- Holds a drone motor's shaft in its bearings: the propeller's lift, up to 108 N, tries to draw the shaft upward out of them.
- Above it: the inner ring of the lower bearing, 12 mm bore and 15.8 mm outside. The shaft ends 0.5 mm above that ring's lower face.
- The bearing's outer ring begins at 16.4 mm diameter and stands still, while this part turns at up to 3,900 rpm.
- Below it: an M5 button-head screw, 9.5 mm across the head, that goes up into the shaft.
- It sits in an opening of 20.5 mm.
- Damp air with pesticide and fertiliser reaches it.
- Number: 800 a year.

The screw's head is 9.5 mm across and the bearing's bore is 12, so the head alone would pull straight through. A plain washer bridges the two.

Its outside is 15 mm. That covers 1.5 mm of the inner ring all round and stays 0.7 mm clear of the outer ring, which it must never rub. The shaft's end is set back by 0.5 mm, so the washer has to stay flat and press on the ring. At 2.5 mm thick, 108 N shears it with only about 1 MPa; the rest of the thickness keeps it from dishing when the screw is tightened.

The bore is 5.5 mm, normal clearance for M5. Edges are broken by 0.2 mm, so that no burr lifts it off the ring.

It is turned from 303 stainless bar: that cuts freely, leaves both faces square to the axis, and resists rust beside the bearing.

CAD program (CadQuery, mm):

```python
"""End washer."""

import cadquery as cq

CLEAR = {2.5: 2.9, 3: 3.4, 4: 4.5, 5: 5.5}  # ISO 273 medium

END_WASHER_T = 2.5
OUTSIDE = 15
EDGE = 0.2

result = (
    cq.Workplane("XY")
    .circle(OUTSIDE / 2)
    .circle(CLEAR[5] / 2)
    .extrude(END_WASHER_T)
    .faces("<Z or >Z")
    .edges()
    .chamfer(EDGE)
)
```
